The sheet cover over a robot's drive housing needs something to be screwed to under each of its sloping sides. This part stands out from the housing's end plate and provides it.

- The plate has a hole for one M5 screw, 13 under the cover's inner face. The screw comes from behind. The plate's own edge lies 2 under that face, with only soft foam in the gap.
- The cover has holes for M4 screws at 22 and 107 from the plate.
- The cover's end wall is 119 from the plate.
- A drive plate's edge comes to 28 under the cover.
- The robot is lifted by handles on the cover. This pulls outward on the part with about 90 N, shared by the two M4 screws.
- Damp air; the robot must stay light.
- 80 a year, two in each robot.

A piece of 20 × 10 flat bar in 6063 meets this with three tapped holes. It is sawn to 117, which leaves 2 mm to the end wall.

The bar stands on edge, with its 10 mm face against the cover. When the robot is lifted, the pull acts on average 64.5 from the plate: 90 N × 64.5 mm = 5.8 N m. The bar tries to tip about the plate's edge, 2 under the cover, and the M5 screw holds it with a lever of 13 − 2 = 11, so it sees about 530 N.

All threads are 10 deep. The first M4 hole lies at 22 and the M5 thread ends at 10, so they don't meet. At 20 deep, the bar also stays 8 clear of the drive plate. Anodising, with the threads masked, deals with the damp.

The part in CadQuery (millimetres):

```python
"""Short stay."""

import cadquery as cq

LOW_DEPTH = 123
COVER_WALL = 4
STAY, STAY_SCREW, STAY_THREAD = (10, 20), 13, 10  # bars under the covers' slants; their end screw lies this far under the cover


def slant_screws(depth):
    return 22, depth - 16


depth = LOW_DEPTH

bar = (
    cq.Workplane("XY", origin=(0, -STAY[1], 0))
    .box(*STAY, depth - COVER_WALL - 2, centered=(True, False, False))
    .faces("<Z")
    .workplane(origin=(0, -STAY_SCREW, 0))
    .hole(5, STAY_THREAD)
    .faces(">Y")
    .workplane(origin=(0, 0, 0))
    .pushPoints([(0, z) for z in slant_screws(depth)])
    .hole(4, STAY_THREAD)
)

result = bar
```
